- Closes the top of a heated vacuum chamber and carries the pressure gauge's pipe.
- All sizes are from the front rim and from the roof's upper face. The side walls below end 80 mm down and are 318 mm apart over their outsides; a back plate with 8 mm corners stands at 455 mm.
- Hoops of 8 mm bar cross the roof from 22, 130, 238 and 346 mm.
- The gauge boss, 20 mm in diameter, stands on the centreline at 42 mm. A push of 100 N on the gauge acts 374 mm above the roof and must do no damage.
- The top pair of shelf runners lies on the inner side walls, from 38 to 59 mm down.
- The front edge is part of the door's sealing rim.
- Outside pressure is 0.101 N/mm² at 200 °C; factor 1.5 on yield.
- Water vapour, air and nitrogen inside. Make 400 a year.

The roof is a shallow channel, laser cut from 3 mm 304 and folded twice, so the chamber's upper corners are bends, not welds.

- Its sides are 80 mm deep. They hold the top runners whole, and the seams fall 21 mm below them, on open wall where a torch reaches and a leak can be repaired.
- Over the 100 mm between hoops, 3 mm sheet sees 0.101 x 100² / (2 x 3²) = 56 MPa. With about 144 MPa yield at 200 °C, 96 MPa is allowed.
- The gauge hole is 20.2 mm, and its edge lies 2 mm behind the front hoop. A push on the gauge gives 100 x 0.374 = 37 N·m here, and the hoop stiffens the sheet beside the boss. The local stress is not worked out and must be tested.
- The bends are 5 mm inside and 8 mm outside, to meet the back plate's corners.
- The front edge is ground flat with the rest of the rim after welding.

CAD program (CadQuery, mm):

```python
"""Chamber roof, drawn upside down: its upper face lies at z = 0 and its sides stand up from there. The front edge is at y = 0."""

import cadquery as cq

CHAMBER, WALL, WALL_R, RIM_Y = 318, 3, 5, 6
CHAMBER_L = 455
ROOF_H = 80
BOSS_D = 20
PLAY = 0.2
RISER_Y = 48


def channel(w, h, t, r=None):
    """Section of a sheet with two legs bent up at the inner radius r, one thickness if not given."""
    r = r or t
    ro = r + t
    return (
        cq.Workplane("XZ")
        .moveTo(-w / 2, h)
        .lineTo(-w / 2, ro)
        .tangentArcPoint((ro, -ro))
        .hLineTo(w / 2 - ro)
        .tangentArcPoint((ro, ro))
        .vLineTo(h)
        .hLine(-t)
        .vLineTo(ro)
        .tangentArcPoint((-r, -r))
        .hLineTo(-w / 2 + ro)
        .tangentArcPoint((-r, r))
        .vLineTo(h)
        .close()
    )


hole = (
    cq.Workplane("XY")
    .center(0, RISER_Y - RIM_Y)
    .circle((BOSS_D + PLAY) / 2)
    .extrude(ROOF_H, both=True)
)

result = channel(CHAMBER, ROOF_H, WALL, WALL_R).extrude(-CHAMBER_L).cut(hole)
```
